This disposable plate holds 96 liquid samples for magnetic bead purification. Datum: plate centre, standing plane z = 0; X is the long way.

- Nest: 127.76 x 85.48 mm; flange 2.03 to 2.79 high, at least 1.27 wide.
- Wells: 12 x 8, pitch 9, centred; 2 mL each with 3 mm free. Mark the A1 corner (+X, -Y).
- Sleeves: 5.5 diameter, round-ended, down to z = 3.5; 50 µL must wet 2 mm of them.
- Clips: at X ±55.25 on both long sides, 3.5 wide, 3 high, 2 deep from the edge.
- Heater from below: 110 x 74, up to z = 10, its top cut to suit.
- Top sealed by 0.1 film under 300 N; sealed plates stack.
- Spun at 3,000 g on a flat carrier, 1 mL a well: 5.7 kN.
- Height under 50, mass under 110 g.
- -80 °C storage, 121 °C autoclave empty, ethanol, bleach.
- 1,000,000 a year, low cost.

Two fills shape the well. An 8.2 mm square mouth gives 2.27 mL to the brim in a 44 mm plate; a round bore of that width would fall short of 2 mL. Below, a 6.62 mm round cup with a 120° floor keeps 50 µL deep enough to wet about 3.3 mm of sleeve.

Polypropylene takes the autoclave and the chemicals, and one straight-pull injection moulding suits a million cheap plates. Every upright face has draft; the notches for the clips open downward, so no slide is needed.

The spinning load would break a 1.2 mm deck alone, so 20 ribs tie the well block to the skirt. Below 17.5 mm they slant outward to clear the heater. The 1.8 mm standing lip reaches 0.4 mm in under the skirt.

The rim stands 0.6 mm proud, so the platen presses only there. A 1 mm recess in the foot locates on the deck below and leaves 0.27 mm over its rim for film. A 6 mm chamfer marks A1.

The part in CadQuery (millimetres):

```python
"""Plate."""

import cadquery as cq
from math import cos, radians, sin, sqrt, tan

LENGTH, WIDTH, HEIGHT = 127.76, 85.48, 44
FLANGE_H, FLANGE_R, LEDGE = 2.5, 2.5, 1.4
LIP_W = 1.8  # the standing face, which reaches in under the skirt
RECESS_H = 1  # takes the deck of the plate below in a stack, with 0.3 of play a side
DRAFT = 0.5
NOTCH_SPAN, NOTCH_W, NOTCH_H, NOTCH_R, NOTCH_DRAFT = 110.5, 5.3, 4, 0.5, 7
SKIRT_L, SKIRT_W = LENGTH - 2 * LEDGE, WIDTH - 2 * LEDGE
SKIRT_R, SKIRT_DRAFT, A1_CHAMFER = 2.3, 1, 6
SKIRT_T, DECK_T = 1.5, 1.2  # the skirt thins toward the deck
RIM_H, EDGE_R = 0.6, 0.2
DECK_Z = HEIGHT - RIM_H
COLUMNS, ROWS, PITCH = 12, 8, 9
MOUTH, MOUTH_R, RIM_W, RIM_R = 8.2, 0.4, 1.1, 1
BLOCK_L, BLOCK_W = ((n - 1) * PITCH + MOUTH + 2 * RIM_W for n in (COLUMNS, ROWS))
DEPTH, CUP_BORE, CUP_WALL = 41.55, 6.62, 0.7
FLOOR_SLOPE, FLOOR_R = 30, 0.8  # V bottom, rounded at its shoulder and tip
CUP_DRAFT = 1
FLARE_Z, FLARE_H, FLARE_ANGLE = 12, 6, 25  # the cone from the round cup to the square
SIDE_RIBS, END_RIBS, RIB_PITCH = 6, 4, 2 * PITCH
RIB_T = 1.4  # under the deck
RIB_KNEE_Z, RIB_TOE = 17.5, 1.5  # where it leaves the wells; its width at the skirt's foot
SIDE_KNEE, END_KNEE, KNEE_R = 0.8, 1.7, 0.8  # its level edge there, before it slants down to the toe


def slope(degrees):
    return tan(radians(degrees))


def polar(centre, radius, degrees):
    """The point at this radius and angle from centre."""
    angle = radians(degrees)
    return centre[0] + radius * cos(angle), centre[1] + radius * sin(angle)


def corner(point, normal_a, normal_b, grow):
    """A profile corner after both its sides move out by grow along their normals."""
    reach = grow / cos(radians((normal_b - normal_a) / 2))
    return polar(point, reach, (normal_a + normal_b) / 2)


def cup(wall):
    """V floor, cup and flare of one well, grown by wall."""
    tip_z = HEIGHT - DEPTH
    floor_r = CUP_BORE / 2
    floor_z = tip_z + floor_r * slope(FLOOR_SLOPE)
    neck_r = floor_r + (FLARE_Z - floor_z) * slope(CUP_DRAFT)
    flare_r = neck_r + FLARE_H * slope(FLARE_ANGLE)

    # directions of the outward normals
    floor, side, flare = FLOOR_SLOPE - 90, -CUP_DRAFT, -FLARE_ANGLE
    radius = FLOOR_R + wall
    tip = (0, tip_z + FLOOR_R / cos(radians(FLOOR_SLOPE)))  # arc centres
    shoulder = corner((floor_r, floor_z), floor, side, -FLOOR_R)
    neck = corner((neck_r, FLARE_Z), side, flare, wall)
    top = corner((flare_r, FLARE_Z + FLARE_H), flare, 90, wall)
    return (
        cq.Workplane("XZ")
        .moveTo(0, tip[1] - radius)
        .threePointArc(polar(tip, radius, (floor - 90) / 2), polar(tip, radius, floor))
        .lineTo(*polar(shoulder, radius, floor))
        .threePointArc(polar(shoulder, radius, (floor + side) / 2), polar(shoulder, radius, side))
        .lineTo(*neck)
        .lineTo(*top)
        .lineTo(0, top[1])
        .close()
        .revolve(360, (0, 0), (0, 1))
    )


def hanging(length, width, radius, top_z):
    """A prism with round corners that narrows by the draft from top_z down."""
    return (
        cq.Workplane("XY", origin=(0, 0, top_z))
        .rect(length, width)
        .extrude(-top_z, taper=DRAFT)
        .edges("not #Z")
        .fillet(radius)
    )


def at_wells(part):
    """A copy of part at each well."""
    shape = part.val()
    return (
        cq.Workplane("XY")
        .rarray(PITCH, PITCH, COLUMNS, ROWS)
        .eachpoint(lambda loc: shape.moved(loc))
    )


def well():
    """The room inside one well."""
    shaft = cq.Workplane("XY", origin=(0, 0, FLARE_Z + FLARE_H)).circle(PITCH).extrude(HEIGHT)
    return cup(0).union(shaft).intersect(hanging(MOUTH, MOUTH, MOUTH_R, HEIGHT))


def well_block():
    """The outside of the 96 wells, hanging from the deck."""
    return (
        cq.Workplane("XY", origin=(0, 0, FLARE_Z + FLARE_H))
        .rect(LENGTH, WIDTH)
        .extrude(HEIGHT)
        .union(at_wells(cup(CUP_WALL)))
        .intersect(hanging(BLOCK_L, BLOCK_W, RIM_R, DECK_Z))
    )


def rounded(length, width, radius):
    return cq.Sketch().rect(length, width).vertices().fillet(radius).reset()


def body(lip, wall, ledge_z, top_z, taper):
    """Flange and skirt as one solid, less lip round the flange and wall round the skirt."""
    flange = (
        cq.Workplane("XY")
        .placeSketch(rounded(LENGTH - 2 * lip, WIDTH - 2 * lip, FLANGE_R - lip))
        .extrude(ledge_z, taper=DRAFT)
        .faces(">Z")
        .edges()
        .fillet(EDGE_R)
    )
    plan = (
        cq.Sketch()
        .rect(SKIRT_L - 2 * wall, SKIRT_W - 2 * wall)
        .vertices(">X and <Y")
        .chamfer(A1_CHAMFER - (2 - sqrt(2)) * wall)  # keeps the wall even across the corner
        .reset()
        .vertices()
        .fillet(SKIRT_R - wall)
        .reset()
    )
    skirt = (
        cq.Workplane("XY", origin=(0, 0, ledge_z))
        .placeSketch(plan)
        .extrude(top_z - ledge_z, taper=taper)
        .faces(">Z")
        .edges()
        .fillet(EDGE_R)
    )
    return flange.union(skirt)


def outside():
    """The body with the raised sealing rim."""
    rim = (
        cq.Workplane("XY", origin=(0, 0, DECK_Z))
        .placeSketch(rounded(BLOCK_L, BLOCK_W, RIM_R))
        .extrude(RIM_H, taper=DRAFT)
    )
    return body(0, 0, FLANGE_H, DECK_Z, SKIRT_DRAFT).union(rim)


def hollow():
    """The stacking recess and the room inside the skirt."""
    return body(LIP_W, SKIRT_T, RECESS_H, DECK_Z - DECK_T, DRAFT)


def rib(block, skirt, knee):
    """A rib along +X from a block of wells to a skirt of these sizes."""
    inner, outer = block / 2 - RIM_W / 2, skirt / 2 - SKIRT_T / 2
    knee_x, toe_x = block / 2 + knee, skirt / 2 - SKIRT_T - RIB_TOE
    top_z = DECK_Z - DECK_T
    drop = top_z - RECESS_H
    wedge = (
        cq.Workplane("XY", origin=(0, 0, top_z))
        .rect(2 * LENGTH, RIB_T)
        .extrude(-top_z, taper=DRAFT)
    )
    return (
        cq.Workplane("XZ")
        .polyline([
            (inner, top_z), (inner, RIB_KNEE_Z), (knee_x, RIB_KNEE_Z), (toe_x, RECESS_H),
            (outer, RECESS_H), (outer - drop * slope(DRAFT), top_z),
        ])
        .close()
        .extrude(RIB_T, both=True)
        .edges(cq.selectors.NearestToPointSelector((knee_x, 0, RIB_KNEE_Z)))
        .fillet(KNEE_R)
        .intersect(wedge)
    )


def notches():
    """The room of the four notches, run out past the flange."""
    section = (
        cq.Sketch()
        .push([(-NOTCH_SPAN / 2, NOTCH_H / 2), (NOTCH_SPAN / 2, NOTCH_H / 2)])
        .trapezoid(NOTCH_W, NOTCH_H, 90 - NOTCH_DRAFT)
        .reset()
        .vertices(">Y")
        .fillet(NOTCH_R)
        .reset()
    )
    return (
        cq.Workplane("XZ")
        .placeSketch(section)
        .extrude(WIDTH / 2 + LEDGE, both=True)
        .cut(cq.Workplane("XY").box(LENGTH, BLOCK_W, HEIGHT))
    )


side_rib, end_rib = rib(BLOCK_W, SKIRT_W, SIDE_KNEE), rib(BLOCK_L, SKIRT_L, END_KNEE)
room = well()
plate = outside().cut(hollow()).cut(notches())
for turn in (0, 180):
    side = side_rib.rotate((0, 0, 0), (0, 0, 1), turn + 90).val()
    end = end_rib.rotate((0, 0, 0), (0, 0, 1), turn).val()
    plate = plate.union(
        cq.Workplane("XY")
        .rarray(RIB_PITCH, RIB_PITCH, SIDE_RIBS, 1)
        .eachpoint(lambda loc: side.moved(loc))
    )
    plate = plate.union(
        cq.Workplane("XY")
        .rarray(RIB_PITCH, RIB_PITCH, 1, END_RIBS)
        .eachpoint(lambda loc: end.moved(loc))
    )
plate = plate.union(well_block()).cut(at_wells(room))

result = plate
```
